We need the lower longitudinal member of a tracked robot's side frame, 600 a year. It ties three posts together and carries the bogie bearings.

Datum: x = 0 at the posts' track-side faces, positive away from the track; y rearward from the robot's front; z = 0 at the bearing seat, which is the underside.

- Posts: 25 (x) by 100 mm, centred at y = 275, 765 and 1,255, welded.
- Bearings: feet 140 x 38 mm, centred at x = 13.5, y = 330 and 1,010. M10 bolts 52.5 either side; a 5 mm pin at x = 25, 63.5 behind each centre.
- Rubber stops, 40 mm across, strike from below at x = 13.5, y = 225, 435, 905 and 1,115, with up to 4,200 N. Posts or welded ribs back these spots.
- A 12 mm bearing plate butts the rear end at y = 1,305. It stands lengthwise at x = -5.5 to 6.5, from z = 4 up.

Worst bearing load, shock included: 3,050 N upward at y = 1,010. Keep x below -7.5 free for the belt, and y below 185 for a spanner. Mud and stones.

The member has to be a beam between posts and a flat seat for bearings and stops. One folded channel in 4 mm S235 does both, and it opens away from the track so that posts and nuts sit inside it.

- The foot is 38 mm wide, as the bearing's foot is.
- The web stands 4 mm toward the track, leaving 3.5 mm to the belt's space.
- Between posts a 20 mm lip brings the height to 82 mm. It stops 8 mm short of each post, so the post can stand against the web.
- Over the 390 mm clear span, 3,050 N gives 3,050 x 390 / 4 / 9,440 = 31.5 MPa.
- The bearing pushes 15.5 mm outside the web's middle, so the foot bends harder than the beam: over the bearing's 140 mm, 3,050 x 15.5 / (140 x 4² / 6) = 127 MPa, against a yield of 235 MPa.

It is laser-cut and folded. The foot is drilled afterwards, so that folding error doesn't shift the bearing line. A 16 mm wide tongue runs on 57 mm behind the end, and the web has two 12 mm holes.

The part in CadQuery (millimetres):

```python
"""Left sill. The lower beam, a channel that opens away from the track; x = 0 is the web's track-side face, so the brief's x = 0 lies at x = 4 here."""

import cadquery as cq

CLEAR = {3: 3.2, 4: 4.5, 5: 5.5, 6: 6.6, 8: 9, 10: 11}  # clearance holes
CHANNEL = 4
POD = 122.5  # from the track's middle to the posts' outer faces
BEAM_W = 25
BEAM_IN = POD - BEAM_W
POST_W = 100
POST_Y = (275, 765, 1255)
SILL_H = 82
SILL_FRONT = 192
SILL_TAIL = 1362
SILL_REAR, SILL_IN = POST_Y[-1] + POST_W / 2, BEAM_IN - CHANNEL
SILL_FOOT, SILL_LIP = 38, 20
SILL_HOLES, SILL_HOLE_D, SILL_HOLE_H = (580, 905), 12, 57
PIVOT_Y = (330, 1010)
PIVOT_U = 111
BLOCK_BOLTS = 105
BLOCK_PIN = 5
BLOCK_PIN_AT = (63.5, 11.5)


def across(y):
    """The x-z plane at y; a negative extrusion runs to the rear."""
    return cq.Workplane("XZ", origin=(0, y, 0))


def patch(x0, x1, y0, y1, t, radius):
    """A plate on the x-y plane with rounded corners."""
    return (
        cq.Workplane("XY")
        .center((x0 + x1) / 2, (y0 + y1) / 2)
        .rect(x1 - x0, y1 - y0)
        .extrude(t)
        .edges("|Z")
        .fillet(radius)
    )


def drills(plane, spots, d, depth):
    """Round holes through what lies within depth of the plane."""
    return cq.Workplane(plane).pushPoints(spots).circle(d / 2).extrude(depth, both=True)


lip_root = SILL_H - 2 * CHANNEL
bend = 2 * CHANNEL  # outer radius of the folds; the inner one is CHANNEL

# web and foot
sill = (
    across(SILL_FRONT)
    .moveTo(0, lip_root)
    .lineTo(0, bend)
    .tangentArcPoint((bend, 0), relative=False)
    .lineTo(SILL_FOOT, 0)
    .lineTo(SILL_FOOT, CHANNEL)
    .lineTo(bend, CHANNEL)
    .tangentArcPoint((CHANNEL, bend), relative=False)
    .lineTo(CHANNEL, lip_root)
    .close()
    .extrude(SILL_FRONT - SILL_REAR)
)

# upper lips between the posts
for a, b in zip(POST_Y, POST_Y[1:]):
    lip = (
        across(a + POST_W / 2 + 8)
        .moveTo(SILL_LIP, SILL_H)
        .lineTo(bend, SILL_H)
        .tangentArcPoint((0, SILL_H - bend), relative=False)
        .lineTo(0, lip_root - 5)
        .lineTo(CHANNEL, lip_root - 5)
        .lineTo(CHANNEL, SILL_H - bend)
        .tangentArcPoint((bend, SILL_H - CHANNEL), relative=False)
        .lineTo(SILL_LIP, SILL_H - CHANNEL)
        .close()
        .extrude(a - b + POST_W + 16)
    )
    sill = sill.union(lip)

# tail
sill = sill.union(patch(12, POD - 1 - SILL_IN, SILL_REAR - 10, SILL_TAIL, CHANNEL, 4))

# holes in the web, then the pivot blocks' bolts and pins in the foot
bolts = [(PIVOT_U - SILL_IN, y + k * BLOCK_BOLTS / 2) for y in PIVOT_Y for k in (-1, 1)]
pins = [(PIVOT_U - SILL_IN + BLOCK_PIN_AT[1], y + BLOCK_PIN_AT[0]) for y in PIVOT_Y]
result = (
    sill
    .cut(drills("YZ", [(y, SILL_HOLE_H) for y in SILL_HOLES], SILL_HOLE_D, CHANNEL))
    .cut(drills("XY", bolts, CLEAR[10], CHANNEL))
    .cut(drills("XY", pins, BLOCK_PIN, CHANNEL))
)
```
